Twelve hydraulic valve blocks stand in a row on a subsea skid, held together by two M6 tie rods, and this part keeps each block from the next. The blocks are 30 mm thick and must repeat every 40 mm, which leaves 16 mm between the hose couplers on their faces. Each block is 54 mm wide and 72 mm high. From the middle of its bottom edge, the rods pass at 21 mm to the left, 36 mm up, and 21 mm to the right, 14 mm up. The part carries the rods' clamping force and must not stand out beyond the blocks' sides. A bracket at each end of the row is held to the frame by M6 screws in 6.6 mm holes. The row lies in sea water and shares the frame's zinc anodes, so current has to pass from block to block. Six skids a year take 66.

The pitch less the block leaves 10 mm, so the spacer is cut from 10 mm aluminium 6061-T6 plate and needs no machining on its faces. But rolled plate can be 0.3 mm off, which eleven spacers add up to 3.3 mm, the twelve blocks add their own error, and the brackets' holes give the row's length only 0.6 mm either way. Before the brackets are made, these holes must become slots along the row, 6.6 mm wide and 12 mm long, with a washer under each screw; they give the length 6 mm either way. It stays bare: an anodised skin would insulate the blocks from each other and from the zinc.

Two loose rings per gap would also do, but one piece over both rods halves the count and can't turn. Its outline is a straight bar with round ends of 5 mm radius about the rods. Ends of 6 mm radius would reach 27 mm from the middle, exactly the block's side. That leaves nothing for play: spacer and block can each sit 0.3 mm off the rods, so an end could stand out by 0.6 mm. With 5 mm the ends reach 26.6 mm at worst, with 1.7 mm of wall round the holes. The model lacks the brackets and their slots. The laser cuts the outline, and the two 6.6 mm holes are drilled, with 0.6 mm of play on the rods. About 480 mm² of face is left to carry the clamping force.

CAD program (build123d, mm):

```python
"""Block spacer. It is left bare, and so are the anodised blocks where it bears on them and the brackets under their screws: the anodes protect the whole row."""

from collections import namedtuple
from math import radians, tan
from build123d import *

Z = Vector(0, 0, 1)
BASE = (Align.CENTER, Align.CENTER, Align.MIN)
LEAD = 0.5  # lead-in chamfer
LAND_LEAD = 0.4  # each side, at 30 degrees, where a cartridge's seal enters its land
CLEAR = {3: 3.2, 4: 4.5, 5: 5.5, 6: 6.6, 8: 9, 10: 11}
BLOCK_PITCH = 40
BLOCK_T = 30
TIE_RODS = [(-21, 36), (21, 14)]


def at(point, z=Z, x=None):
    """A place whose z axis, and if given its x axis, point so."""
    return Location(Plane(origin=point, x_dir=x, z_dir=z))


Opening = namedtuple("Opening", "kind d at way depth through pitch run_out", defaults=(False, 0, 0))


def drilled(d, point, way, depth, through=False):
    return Opening("drill", d, Vector(point), way, depth, through)


def tap_drill(hole):
    return round(hole.d - hole.pitch + 0.01, 1)


def pilot_depth(hole):
    return hole.depth + (0 if hole.through else hole.run_out * hole.pitch)


def drill(holes):
    """Cuts a table of holes in the part being built: tapped ones with their pilots, fits with their lead-ins."""
    for hole in holes:
        with Locations(at(hole.at, hole.way)):
            Cylinder(hole.d / 2, hole.depth, align=BASE, mode=Mode.SUBTRACT)
            if hole.kind == "tap" and not hole.through:
                Cylinder(tap_drill(hole) / 2, pilot_depth(hole), align=BASE, mode=Mode.SUBTRACT)
            if hole.kind in ("ream", "bore"):
                Cone(hole.d / 2 + LEAD, hole.d / 2 - LEAD, 2 * LEAD, align=BASE, mode=Mode.SUBTRACT)
            if hole.kind == "land":
                Cone(hole.d / 2 + LAND_LEAD, hole.d / 2 - LAND_LEAD, 2 * LAND_LEAD / tan(radians(30)), align=BASE, mode=Mode.SUBTRACT)


def plate_holes(kind, size, points, thickness):
    return [kind(size, (x, y, thickness), -Z, thickness, True) for x, y in points]


def cut_slot(slot):
    """Cuts it through the part being built, with its lead-in."""
    mouth = Plane(slot.at, slot.along, slot.way)
    with BuildSketch(mouth) as wall:
        SlotOverall(slot.length, slot.width)
    extrude(wall.sketch, slot.depth, mode=Mode.SUBTRACT)
    with BuildSketch(mouth) as lead_in:
        SlotOverall(slot.length + 2 * LEAD, slot.width + 2 * LEAD)
    extrude(lead_in.sketch, 2 * LEAD, taper=45, mode=Mode.SUBTRACT)


BLOCK_SPACER_HOLES = plate_holes(drilled, CLEAR[6], TIE_RODS, BLOCK_PITCH - BLOCK_T)
END_R = 5  # the ends stay 1 mm inside the blocks' sides, which covers the play on the rods
first, second = Vector(TIE_RODS[0]), Vector(TIE_RODS[1])
with BuildSketch(Plane((first + second) / 2, second - first, Z)) as bar:
    SlotOverall((second - first).length + 2 * END_R, 2 * END_R)
outline = bar.sketch
thickness = BLOCK_PITCH - BLOCK_T
holes = BLOCK_SPACER_HOLES
slots = ()

with BuildPart() as part:
    extrude(outline, thickness, dir=Z)
    drill(holes)
    for slot in slots:
        cut_slot(slot)

result = part.part
```
